This is the trunk of a palm-sized solar grasshopper that shakes itself along. Everything else mounts on it. Datum: x runs tailward from the solar panel's front edge, z = 0 is the panel's underside, y = 0 the centreline (mm).

- Panel: 30 x 18, 0.8 board under domed resin, 1.8 high in all at x = 28; 10 N sideways on its edge.
- Motor: 6 diameter, 12 long, axis at z = -3.7, shaft face at x = 24.3. Its weight, radius 2.4, spins from x = 26.3 to 28.8 and pulls with 0.13 N.
- Head: its peg, 2.4 wide, enters from x = -0.3 to 8.7, z = -7.4 to -5.8.
- Six 0.7 wire legs: 5 long upright roots at (5.3, ±3.8), (8.9, ±3.8), (14.1, ±4.3). Thighs leave at z = -5.3, at 153, 35 and 19 degrees from tailward. Up to 27 N mm each.
- Solder joints at (2.2, ±5.2).
- 60 °C; 200,000 a year.

Six legs, a motor and a panel must locate on one small piece, 200,000 times a year, so it is injection moulded. ABS stands 60 °C and is tough enough for clips.

The mould has two plates and no slides, parted at z = -0.8 round the hull and at z = 0 round the bosses. Steel from below reaches the undersides of clips, tabs and tail lip through windows, keel slots and the weight's pocket.

Four clips overhang the motor by 0.3 mm a side and stay sprung by 0.1 mm, so it cannot rattle. Two ribs pinch it by 0.06 mm a side.

Each leg root gets a 0.65 mm hole for a press fit. Below it, a slot closes from 1 mm to 0.7 mm on the thigh and stops it from turning. The rear bosses stand out to 6.1 mm, which leaves a full wall beside their slots.

The panel is glued to the rim and boss tops. The lip reaches 1.8 mm over its rear edge, 0.35 mm above the resin. Hollow shoulders clear the solder joints.

CAD program (CadQuery, mm):

```python
"""Body."""

import math
import cadquery as cq

DRAFT, SEAT_DRAFT, WALL, BLEND = 1, 0.6, 1, 0.3
PANEL_L, PANEL_W, BOARD_T = 30, 18, 0.8
RESIN_H, RESIN_EDGE = 1.5, 0.05
PANEL_PLAY = 0.35  # under the tail lip: room for the scatter of board (0.1), resin (0.2) and moulding (0.05)
MOTOR_D = 6
MOTOR_L = 12
MOTOR_X, MOTOR_Z = 24.3, -3.7  # middle of the face that the shaft leaves
WAIST_Z = -0.8
RIM_Z = 0  # the panel lies on the rim and on the tops of the bosses
NECK_X, TAIL_X = -0.3, 30.2  # the panel lies between these faces
BODY_ROWS = [
    (-1, 4.7, -8.6, 3.2, 2.0, 2.2),
    (3, 4.8, -8.8, 3.2, 2.1, 2.2),
    (8, 4.9, -9.1, 3.2, 2.1, 2.2),
    (12, 5.0, -9.1, 3.2, 2.2, 2.2),
    (13.8, 5.0, -8.7, 3.2, 2.2, 2.2),
    (15.3, 5.0, -7.2, 3.2, 2.6, 2.2),
    (17.5, 5.0, -6.0, 3.2, 3.2, 2.2),
    (22, 4.9, -4.9, 3.2, 3.5, 2.2),
    (26, 4.6, -3.9, 3.5, 3.4, 2.3),
    (28, 4.3, -3.4, 3.5, 3.0, 2.3),
    (30.2, 3.8, -3.0, 2.8, 2.6, 2.3),
    (32.5, 2.9, -2.5, 1.5, 2.3, 2.1),
    (34, 1.8, -1.9, 0.4, 2.1, 2.0),
    (34.9, 0.8, -1.3, -0.3, 2.0, 2.0),
    (35.2, 0.25, -1.0, -0.6, 2.0, 2.0),
]
TROUGH_ROWS = [
    (0, 3.7, -6.8, 3, 2.2, 4),
    (8.5, 3.9, -6.9, 3, 2.2, 4),
    (11, 3.95, -7.8, 3, 2.1, 4),
    (13, 4.0, -7.7, 3, 2.1, 4),
    (14.6, 4.0, -6.0, 3, 2.3, 4),
    (16.5, 4.0, -4.0, 3, 2.8, 4),
    (19, 4.0, -3.3, 3, 3, 4),
    (25, 3.7, -2.9, 3, 3, 4),
]
CRADLE_X, CRADLE_TOP, CRADLE_LEAN = 13, -1.2, 5
BED_PLAY, BED_END_PLAY = 0.06, 0.15  # beside the 0612 motor's can, and along it
CLIP_GRIP, RIB_GRIP = 0.1, 0.06  # a side: the seated can holds the clips spread and squeezes the ribs by this much
REAR_WALL_X, REAR_WALL_LEAN, SHAFT_NOTCH_W = 25.5, 2, 1.8
SHAFT_NOTCH_Z = -5.7  # centre of its round end; it runs deep so that the clips can spread
POCKET_HALF = (3.1, 2.7)  # the opening that the weight swings in, at the rear wall and at the tail
POCKET_CORNER = 0.4  # to bear a knock
LIP_X, LIP_W, LIP_EDGE, LIP_SLOPE = 28.2, 4, 0.4, 20
DIMPLE_AT, DIMPLE_D, DIMPLE_SLOPE = (31.5, 0, 1.95), 2, 30  # the floor of the round mark on top of the tail
SHOULDER_X, SHOULDER_Y, SHOULDER_Z, SHOULDER_R, SHOULDER_TOP = 2.15, 5.2, -0.7, 2.3, -0.3
BOSS_ROOT_Y, BOSS_Y, BOSS_FOOT_Z, BOSS_CORNER, BOSS_EDGE = 2, 5.8, -6.8, 0.9, 0.5
REAR_BOSS_Y = 6.1  # a little proud of the others, to leave a full wall beside its slot
BOSSES = [(3.3, 3.7, 5.8, 7, BOSS_Y), (7, 8.3, 10.6, 10.9, BOSS_Y), (12.2, 13.3, 15.9, 16.3, REAR_BOSS_Y)]  # x at root, face, face, root; y of the face
COLUMN_R = 1.2  # columns round the leg roots
RIB_X, RIB_PITCH, RIB_W, RIB_TOP, CLIP_Y, WINDOW_Z = 16.9, 3, 1.1, -1.05, 2.7, -3.7
SLOT_X, SLOT_PITCH, SLOTS, SLOT_L, SLOT_W, SLOT_CORNER = 1.75, 3.1, 3, 1.6, 3.2, 0.2
TAB_L, TAB_GAP, FRONT_WALL, NECK_NOTCH_W = 1.2, 1.3, 1.2, 3
STOP_Z, STOP_T = -5.3, 1.2  # the rib that the motor's cap stops on
PEG_L = 9
PEG_W = 2.4
PEG_Z = (-7.4, -5.8)
PEG_PLAY, LEAD_IN = 0.1, 0.3
WIRE_D = 0.7
BEND_R = 1
THIGH_Z = -5.3
ROOT_HOLE_D = 0.65
LEG_SLOT_L, LEG_SLOT_MOUTH = 2.8, 1  # the slot closes from this mouth to the wire's size, and keeps the thigh from turning
LEG_ROOTS = {"front": (5.3, 3.8, 153), "middle": (8.9, 3.8, 35), "rear": (14.1, 4.3, 19)}  # x, y, heading of the thigh from +x
SIDES = (-1, 1)
SLOT_XS = [SLOT_X + k * SLOT_PITCH for k in range(SLOTS)]
CLIP_XS = [RIB_X + RIB_PITCH, RIB_X + 2 * RIB_PITCH]
ROOT_SPOTS = [(x, side * y) for x, y, _ in LEG_ROOTS.values() for side in SIDES]
CAP_X = MOTOR_X - MOTOR_L
BED_R, BED_Z = MOTOR_D / 2 + BED_PLAY, MOTOR_Z + BED_PLAY  # the can lies on the bed's floor
UNDER = -10  # clear of the keel
SPAN = 50  # larger than the body, for trimming


def tan(degrees):
    return math.tan(math.radians(degrees))


def section(x, half, keel, crown, below, above, waist):
    """A rounded outline across x, widest at the waist; both halves lean in from there, for draft."""
    edges = []
    for high, power in ((crown - waist, above), (keel - waist, below)):
        lean = 1.5 * tan(DRAFT) * abs(high)
        fine = []
        for k in range(401):
            across, rise = math.cos(k * math.pi / 400), math.sin(k * math.pi / 400) ** (2 / power) if 0 < k < 400 else 0
            fine.append(cq.Vector(x, (half - lean * rise) * math.copysign(abs(across) ** (2 / power), across), waist + high * rise))
        run = [0]
        for a, b in zip(fine, fine[1:]):
            run.append(run[-1] + (b - a).Length)
        points = [fine[0]]
        for k in range(1, 12):
            s = run[-1] * k / 12
            i = sum(r <= s for r in run) - 1
            points.append(fine[i] + (fine[i + 1] - fine[i]) * ((s - run[i]) / (run[i + 1] - run[i])))
        points.append(fine[-1])
        ways = [cq.Vector(0, -lean, way * high).normalized() * (run[-1] / 12) for way in (1, -1)]
        edges.append(cq.Edge.makeSpline(points, tangents=ways, parameters=list(range(13)), scale=False))
    return cq.Wire.assembleEdges(edges)


def sections(rows, count, waist=WAIST_Z):
    """Sections at even steps, on curves that pass through the rows and never overshoot them."""
    steps = [math.hypot(b[0] - a[0], max(abs(v - u) for u, v in zip(a[1:4], b[1:4]))) for a, b in zip(rows, rows[1:])]
    rates = [[(v - u) / h for u, v in zip(a, b)] for a, b, h in zip(rows, rows[1:], steps)]
    slopes = [rates[0], *([2 * p * q / (p + q) if p * q > 0 else 0 for p, q in zip(a, b)] for a, b in zip(rates, rates[1:])), rates[-1]]
    wires = []
    for i in range(count):
        s, k = i * sum(steps) / (count - 1), 0
        while k < len(steps) - 1 and s > steps[k]:
            s, k = s - steps[k], k + 1
        t, h = s / steps[k], steps[k]
        blend = ((1 + 2 * t) * (1 - t) ** 2, t * (1 - t) ** 2 * h, t * t * (3 - 2 * t), t * t * (t - 1) * h)
        row = [sum(w * v for w, v in zip(blend, column)) for column in zip(rows[k], slopes[k], rows[k + 1], slopes[k + 1])]
        wires.append(section(*row, waist))
    return wires


def u_section(x, centre, radius, top, lean):
    """A U across x, round about the height of centre, whose sides open upward."""
    y, z = radius * math.cos(math.radians(lean)), centre - radius * math.sin(math.radians(lean))
    mouth = y + (top - z) * tan(lean)
    return (
        cq.Workplane("YZ", origin=(x, 0, 0))
        .moveTo(y, z)
        .threePointArc((0, centre - radius), (-y, z))
        .lineTo(-mouth, top)
        .lineTo(mouth, top)
        .close()
    )


def leaning(x, lean, z=0):
    """A cross plane through x at height z that faces the tail, its top leaning that way."""
    return cq.Workplane(cq.Plane((x, 0, z), (0, 1, 0), (1, 0, -tan(lean))))


def middle(edge):
    return edge.positionAt(0.5)


def joint(body, *parts):
    """The edges of the body along which its parts meet, which none of the parts had before."""
    old = cq.Compound.makeCompound([edge for part in parts for edge in part.edges().vals()])
    return body.edges().filter(lambda e: old.distance(cq.Vertex.makeVertex(*middle(e).toTuple())) > 1e-4)


def resin_height(x, y=0):
    """The poured coat is a pillow: full in the middle, rounding off to the board's edge."""
    along, across = 1 - abs(2 * x / PANEL_L - 1) ** 7, 1 - abs(2 * y / PANEL_W) ** 5
    return BOARD_T + RESIN_EDGE + (RESIN_H - RESIN_EDGE) * along * across


def shoulder(radius, top):
    """The bowl behind the head on the right flank; its hollow takes a lead and its solder joint."""
    bowl = (
        cq.Workplane("XY", origin=(SHOULDER_X, 0, SHOULDER_Z))
        .moveTo(0, SHOULDER_Y + radius)
        .threePointArc((radius * math.sqrt(0.5), SHOULDER_Y + radius * math.sqrt(0.5)), (radius, SHOULDER_Y))
        .lineTo(radius, BOSS_ROOT_Y)
        .lineTo(0, BOSS_ROOT_Y)
        .close()
        .revolve(180, (0, 0, 0), (0, 1, 0))
    )
    brim = (
        cq.Workplane("XY", origin=(SHOULDER_X, 0, SHOULDER_Z))
        .moveTo(radius, SHOULDER_Y)
        .threePointArc((0, SHOULDER_Y + radius), (-radius, SHOULDER_Y))
        .lineTo(-radius, BOSS_ROOT_Y)
        .lineTo(radius, BOSS_ROOT_Y)
        .close()
        .extrude(top - SHOULDER_Z)
    )
    return bowl.union(brim)


def boss(root_a, face_a, face_b, root_b, face_y):
    """An upright leg boss on the right flank; its sides spread toward the hull."""
    plan = (
        cq.Sketch()
        .polygon([(root_a, BOSS_ROOT_Y), (root_b, BOSS_ROOT_Y), (face_b, face_y), (face_a, face_y), (root_a, BOSS_ROOT_Y)])
        .vertices(">Y")
        .fillet(BOSS_CORNER)
    )
    return (
        cq.Workplane("XY", origin=(0, 0, RIM_Z))
        .placeSketch(plan)
        .extrude(BOSS_FOOT_Z - RIM_Z, taper=DRAFT)
        .faces("<Z")
        .edges()
        .filter(lambda e: middle(e).y > BOSS_ROOT_Y + BOSS_EDGE)
        .fillet(BOSS_EDGE)
    )


def belly_slots():
    """Three cross slots in the keel, which reach up to the tabs over the head's peg."""
    plan = cq.Sketch().push([(x, 0) for x in SLOT_XS]).rect(SLOT_L, SLOT_W).reset().vertices().fillet(SLOT_CORNER)
    return cq.Workplane("XY", origin=(0, 0, PEG_Z[1] + PEG_PLAY)).placeSketch(plan).extrude(UNDER - PEG_Z[1], taper=-DRAFT)


def deck_outline(spread):
    """The room over the rim, round the tail lip, with every side moved out by the spread."""
    front, tail, lip = -3 - spread, TAIL_X + spread, LIP_X + spread
    side, lip_side = PANEL_W / 2 + spread, LIP_W / 2 - spread
    return [
        (front, -side),
        (tail, -side),
        (tail, -lip_side),
        (lip, -lip_side),
        (lip, lip_side),
        (tail, lip_side),
        (tail, side),
        (front, side),
    ]


def body_skin():
    """The body's outside: hull with tail and lip, motor cradle, leg bosses and shoulders."""
    cradle = (
        u_section(CRADLE_X, MOTOR_Z, MOTOR_D / 2 + WALL, CRADLE_TOP, CRADLE_LEAN)
        .extrude(REAR_WALL_X - CRADLE_X)
        .cut(leaning(REAR_WALL_X, REAR_WALL_LEAN, RIM_Z).rect(SPAN, SPAN).extrude(SPAN))
    )
    deck = (
        cq.Workplane("XY", origin=(0, 0, RIM_Z))
        .polyline(deck_outline(0))
        .close()
        .workplane(offset=5)
        .polyline(deck_outline(5 * tan(DRAFT)))
        .close()
        .loft(ruled=True)
    )
    bosses, bowl = [boss(*sizes) for sizes in BOSSES], shoulder(SHOULDER_R, SHOULDER_TOP)

    hull = cq.Workplane(obj=cq.Solid.makeLoft(sections(BODY_ROWS, 44)))
    skin = joint(hull.union(cradle), hull, cradle).filter(lambda e: middle(e).x < MOTOR_X).fillet(BLEND)
    skin = skin.cut(deck)
    skin = skin.edges().filter(lambda e: abs(middle(e).x - LIP_X) < 0.1).edges(">Z").fillet(LIP_EDGE)
    skin = (
        skin.edges()
        .filter(lambda e: middle(e).z > resin_height(LIP_X) and abs(abs(middle(e).y) - LIP_W / 2) < 0.1 and middle(e).x < TAIL_X)
        .fillet(BLEND)
    )
    for post in (*bosses, *(post.mirror("XZ") for post in bosses)):
        skin = joint(skin.union(post), skin, post).filter(lambda e: middle(e).z < RIM_Z - 0.01).fillet(BLEND)
    skin = skin.union(bowl).union(bowl.mirror("XZ"))

    mark = cq.Wire.makeCircle(DIMPLE_D / 2, cq.Vector(*DIMPLE_AT), cq.Vector(tan(DIMPLE_SLOPE), 0, 1))
    dimple = cq.Solid.extrudeLinear(cq.Face.makeFromWires(mark), cq.Vector(0, 0, WALL))
    skin = skin.cut(cq.Workplane(obj=dimple))

    slots = belly_slots()
    skin = joint(skin.cut(slots), skin, slots).filter(lambda e: middle(e).z < PEG_Z[0]).fillet(BLEND)
    return skin.cut(leaning(NECK_X, -SEAT_DRAFT).rect(SPAN, SPAN).extrude(-SPAN))


def body_room():
    """The trough, open at the top, less the columns, ribs and tabs that stand in it."""
    fittings = cq.Workplane("XY", origin=(0, 0, RIM_Z)).pushPoints(ROOT_SPOTS).circle(COLUMN_R).extrude(UNDER, taper=-DRAFT)
    tabs = (
        cq.Workplane("XY", origin=(0, 0, PEG_Z[1] + PEG_PLAY + WALL))
        .pushPoints([(x - SLOT_L / 2 + TAB_L / 2, side * (TAB_GAP + SLOT_W) / 2) for x in SLOT_XS for side in SIDES])
        .rect(TAB_L, SLOT_W)
        .extrude(-2 * WALL - 0.5)
    )
    stop_x = CAP_X - BED_END_PLAY
    stop = (
        cq.Workplane("XZ", origin=(0, BOSS_Y, 0))
        .polyline([
            (stop_x - STOP_T, UNDER),
            (stop_x, UNDER),
            (stop_x, STOP_Z - 2 * LEAD_IN),
            (stop_x - 2 * LEAD_IN, STOP_Z),
            (stop_x - STOP_T, STOP_Z),
        ])
        .close()
        .extrude(2 * BOSS_Y)
    )
    fittings = fittings.union(tabs).union(stop)
    for x, reach, foot in ((RIB_X, MOTOR_D / 2 - RIB_GRIP, UNDER), *((x, CLIP_Y, WINDOW_Z) for x in CLIP_XS)):
        rib = (
            cq.Workplane("YZ", origin=(x - RIB_W / 2, 0, 0))
            .polyline([(reach, foot), (BOSS_Y, foot), (BOSS_Y, RIB_TOP), (reach + 0.4, RIB_TOP), (reach, RIB_TOP - 1)])
            .close()
            .extrude(RIB_W)
        )
        fittings = fittings.union(rib).union(rib.mirror("XZ"))

    keelway = (
        cq.Workplane("XY", origin=(NECK_X + PEG_L / 2, 0, PEG_Z[0] - PEG_PLAY))
        .rect(PEG_L + 2 * WALL, PEG_W + 2 * PEG_PLAY)
        .extrude(PEG_Z[1] - PEG_Z[0] + 2 * PEG_PLAY)
    )
    notch_h = -PEG_Z[1] + WALL
    neck_notch = (
        cq.Workplane("XY", origin=(NECK_X + LEAD_IN, 0, PEG_Z[1] - LEAD_IN))
        .rect(2 * FRONT_WALL, NECK_NOTCH_W)
        .workplane(offset=notch_h)
        .rect(2 * FRONT_WALL + 2 * notch_h * tan(DRAFT), NECK_NOTCH_W + 2 * notch_h * tan(DRAFT))
        .loft(ruled=True)
    )
    keelway = keelway.union(neck_notch)

    bed = u_section(CAP_X - WALL / 2, BED_Z, BED_R, WALL, CRADLE_LEAN).extrude(MOTOR_X - CAP_X + WALL)
    shaft_notch = u_section(MOTOR_X - WALL / 2, SHAFT_NOTCH_Z, SHAFT_NOTCH_W / 2, WALL, REAR_WALL_LEAN).extrude(REAR_WALL_X - MOTOR_X + WALL)
    hollow = shoulder(SHOULDER_R - WALL, WALL / 2)
    root_holes = cq.Workplane("XY", origin=(0, 0, THIGH_Z)).pushPoints(ROOT_SPOTS).circle(ROOT_HOLE_D / 2).extrude(WALL - THIGH_Z)
    return (
        cq.Workplane(obj=cq.Solid.makeLoft(sections(TROUGH_ROWS, 26)))
        .cut(leaning(NECK_X + FRONT_WALL, -DRAFT).rect(SPAN, SPAN).extrude(-SPAN))
        .union(bed)
        .cut(leaning(MOTOR_X, DRAFT, BED_Z - BED_R).rect(SPAN, SPAN).extrude(SPAN))
        .union(shaft_notch)
        .union(hollow)
        .union(hollow.mirror("XZ"))
        .cut(fittings)
        .union(keelway)
        .union(root_holes)
    )


def leg_slot():
    """The slot under a boss, in its leg's plane: a funnel that closes on the thigh, with a roof that the thigh stops on."""
    wire, roof, foot, depth = WIRE_D / 2, BEND_R + 0.1, BOSS_FOOT_Z - THIGH_Z + 0.1, UNDER - THIGH_Z
    mouth = [(z, LEG_SLOT_MOUTH + 2 * (foot - z) * tan(DRAFT)) for z in (depth, foot)]
    throat = [(z, WIRE_D - 2 * z * tan(SEAT_DRAFT)) for z in (-wire, roof)]
    outlines = [
        cq.Workplane("XY", origin=(LEG_SLOT_L / 2, 0, z)).slot2D(LEG_SLOT_L + 0.1 + width, width).val()
        for z, width in mouth + throat
    ]
    above = (
        cq.Workplane("XZ", origin=(0, WALL, 0))
        .polyline([(BEND_R, wire), (2 * LEG_SLOT_L, wire), (2 * LEG_SLOT_L, 2 * roof), (wire - roof, 2 * roof)])
        .close()
        .extrude(2 * WALL)
    )
    return cq.Workplane(obj=cq.Solid.makeLoft(outlines, True)).cut(above)


def body_openings():
    """What is open from below: weight pocket, clip windows, belly slots and leg slots."""
    lip_z, barb_z = resin_height(LIP_X) + PANEL_PLAY, MOTOR_Z + math.sqrt((MOTOR_D / 2 - CLIP_GRIP) ** 2 - CLIP_Y**2)
    pocket = (
        cq.Sketch()
        .polygon([
            (REAR_WALL_X, -POCKET_HALF[0]),
            (TAIL_X, -POCKET_HALF[1]),
            (TAIL_X, POCKET_HALF[1]),
            (REAR_WALL_X, POCKET_HALF[0]),
            (REAR_WALL_X, -POCKET_HALF[0]),
        ])
        .vertices()
        .fillet(POCKET_CORNER)
    )
    openings = cq.Workplane("XY", origin=(0, 0, RIM_Z)).placeSketch(pocket).extrude(UNDER, taper=-REAR_WALL_LEAN)
    under_lip = (
        cq.Workplane("XZ", origin=(0, LIP_W / 2 + LEAD_IN, 0))
        .polyline([
            (LIP_X - LEAD_IN, RIM_Z),
            (TAIL_X, RIM_Z),
            (TAIL_X, lip_z - (TAIL_X - LIP_X) * tan(LIP_SLOPE)),
            (LIP_X, lip_z),
            (LIP_X - LEAD_IN, lip_z),
        ])
        .close()
        .extrude(LIP_W + 2 * LEAD_IN)
    )
    openings = openings.union(under_lip)
    for x in CLIP_XS:
        window = (
            cq.Workplane("YZ", origin=(x - RIB_W / 2, 0, 0))
            .polyline([(CLIP_Y - 0.1, UNDER), (BOSS_Y, UNDER), (BOSS_Y, WINDOW_Z), (CLIP_Y + 0.5, WINDOW_Z), (CLIP_Y, barb_z)])
            .close()
            .extrude(RIB_W)
        )
        openings = openings.union(window).union(window.mirror("XZ"))
    openings = openings.union(belly_slots())
    slot = leg_slot()
    for x, y, heading in LEG_ROOTS.values():
        for side in SIDES:
            openings = openings.union(slot.rotate((0, 0, 0), (0, 0, 1), side * heading).translate((x, side * y, THIGH_Z)))
    return openings


result = body_skin().cut(body_room()).cut(body_openings())
```
